A robot joint's motor needs a rotor shaft that turns at up to 2420 rpm and passes 12 N m. From the front face of its 25 x 37 x 7 bearing, with the reducer on the minus side, it carries a wave generator of 25 mm bore with two flats 23 mm apart (-57 to -41 mm, closed by a 19 mm hole beyond), a magnet ring of 33.06 mm bore (-39 to -6), the bearing (0 to 7), a brake disc of 24.97 mm bore (7 to 33) and an encoder ring of 25.06 mm bore (33 to 37). A 16 mm cable tube that does not turn with it runs through the middle and must never touch.

The cable tube decides the bore: 19 mm leaves 1.5 mm all round. With 25 mm seats the wall is 3 mm, and 2 mm at the flats. Even taken as a plain 23 mm tube there, 12 N m gives under 10 N/mm² of shear, so stiffness and good seats matter more than strength. I turn and bore it from 42CrMo4 bar.

It runs from -56 to 37 mm. The front seat has two flats 14 mm long and 23 mm across, which drive the generator without a key that the thin wall couldn't take. A 33 mm collar carries the glued magnets.

Behind it a 27.4 mm shoulder stops the bearing and touches only its inner ring. From there one seat of 25.012 mm runs to the end, a light press fit for the bearing and, with 0.042 mm of interference, a firm one for the brake disc. Both ends have a 0.5 mm lead-in.

The model, in CadQuery:

```python
"""Large shaft. The bearing's front face is at z = 3, so z is 3 more than the brief's measure; the reducer is toward -z."""

import cadquery as cq

LEAD_IN = 0.5
FRONT = 95
GEAR_L = 56
STATOR_L = 33
SHAFT = 25
WIDTH = 7
BRAKE = 96
SHAFT_WALL = 3
SHAFT_FLAT = 1
RING_T = 4

# Where the parts of a module lie along its axis.
gear = GEAR_L - FRONT
wall = gear + STATOR_L + 9
stator_end = wall - 6
back_wall = wall + WIDTH + 3
brake_end = back_wall + round(0.22 * BRAKE)
end = brake_end + 2 + RING_T

seat, bore = SHAFT + 0.012, SHAFT / 2 - SHAFT_WALL

# Corners (radius, z), revolved about the z axis.
profile = [
    (bore, gear - 14),
    (seat / 2 - LEAD_IN, gear - 14),
    (seat / 2, gear - 13),
    (seat / 2, gear + 1),
    (SHAFT / 2 + 4, gear + 1),
    (SHAFT / 2 + 4, stator_end),
    (SHAFT / 2 + 1.2, stator_end),
    (SHAFT / 2 + 1.2, wall),
    (seat / 2, wall),
    (seat / 2, end - 1),
    (seat / 2 - LEAD_IN, end),
    (bore, end),
]
shaft = cq.Workplane("XZ").polyline(profile).close().revolve(360, (0, 0), (0, 1))

flats = (
    cq.Workplane("XY", origin=(0, 0, gear - 14))
    .pushPoints([(0, -SHAFT / 2), (0, SHAFT / 2)])
    .rect(SHAFT, 2 * SHAFT_FLAT)
    .extrude(14)
)

result = shaft.cut(flats)
```
